Upright in the cabinet of a mobile robot. Two of them carry a thick bridge plate with a mast on it. Datum: centre of the post's foot, on the cabinet floor.

- Underside of the bridge 548.2 mm up. Floor and bridge have 9 mm holes for M8 on the post's axis.
- A pin, Ø8 × 10, stands on the floor 13 mm inboard, to stop the post turning.
- The outer skin lies 15 mm outboard, fixed by M4 at heights 67 and 487.
- On one of the two, a plate lies 15 mm forward, fixed by M4 at 122 and 402.
- Staff push the mast with 240 N, 264 mm above the post's top; the posts stand 265 mm apart.
- Make both posts alike: 40 a year.

Fixings on two faces at several heights call for a slotted extrusion rather than a drilled bar. A 30 mm profile in 6063-T6 with 8 mm slots puts its faces exactly 15 mm from the axis. M4 slot nuts then sit at any height, so both posts are the same piece.

The only work is sawing to 548.2 mm and tapping M8, 22 mm deep, into the core at each end. The floor's pin enters the inner slot, 8.2 mm wide, with 0.1 mm free each side, so the post cannot turn while its screws are tightened.

A push along the line of the posts gives 240 × 264/265 = 239 N up on one top and down on the other. A push across that line is worse: without other support each top screw takes 240 × 264/2/15 = 2.1 kN, which on the 36.6 mm² of an M8 is 58 MPa. The foot screws then take most, as the post's length adds to the lever: 240 × (264 + 548)/2/15 = 6.5 kN each, or 178 MPa. A screw of class 8.8 yields at 640 MPa.

The part in CadQuery (millimetres):

```python
"""Short post."""

import cadquery as cq

SHEET_T = 3.04
BRIDGE_T = 12.7
FLOOR_Z = 400
DECK_TOP = 970
DECK_T = 3
FLOOR_TOP = FLOOR_Z + SHEET_T
TOP_PLATE_Z = DECK_TOP - DECK_T - SHEET_T
POST = 30
POST_SLOT = 8.2
POST_LIP = 2.2
POST_ROOM = (16.5, 9)
POST_TAP = 22
BRIDGE_Z = TOP_PLATE_Z - BRIDGE_T

top = BRIDGE_Z

half, (room, deep) = POST / 2, POST_ROOM
slot = [(half, -POST_SLOT / 2), (half - POST_LIP, -POST_SLOT / 2), (half - POST_LIP, -room / 2), (half - 5, -room / 2), (half - deep, 4 - room / 2)]

post = (
    cq.Workplane("XY")
    .rect(POST, POST)
    .extrude(top - FLOOR_TOP)
    .edges("|Z")
    .fillet(2)
)

groove = (
    cq.Workplane("XY")
    .polyline(slot + [(x, -y) for x, y in slot[::-1]])
    .close()
    .extrude(top - FLOOR_TOP)
)
for angle in (0, 90, 180, 270):
    post = post.cut(groove.rotate((0, 0, 0), (0, 0, 1), angle))

post = (
    post.faces(">Z")
    .workplane(origin=(0, 0, 0))
    .hole(2 * 3.4)
    .faces(">Z")
    .workplane(origin=(0, 0, 0))
    .hole(8, POST_TAP)
    .faces("<Z")
    .workplane(origin=(0, 0, 0))
    .hole(8, POST_TAP)
)

result = post
```
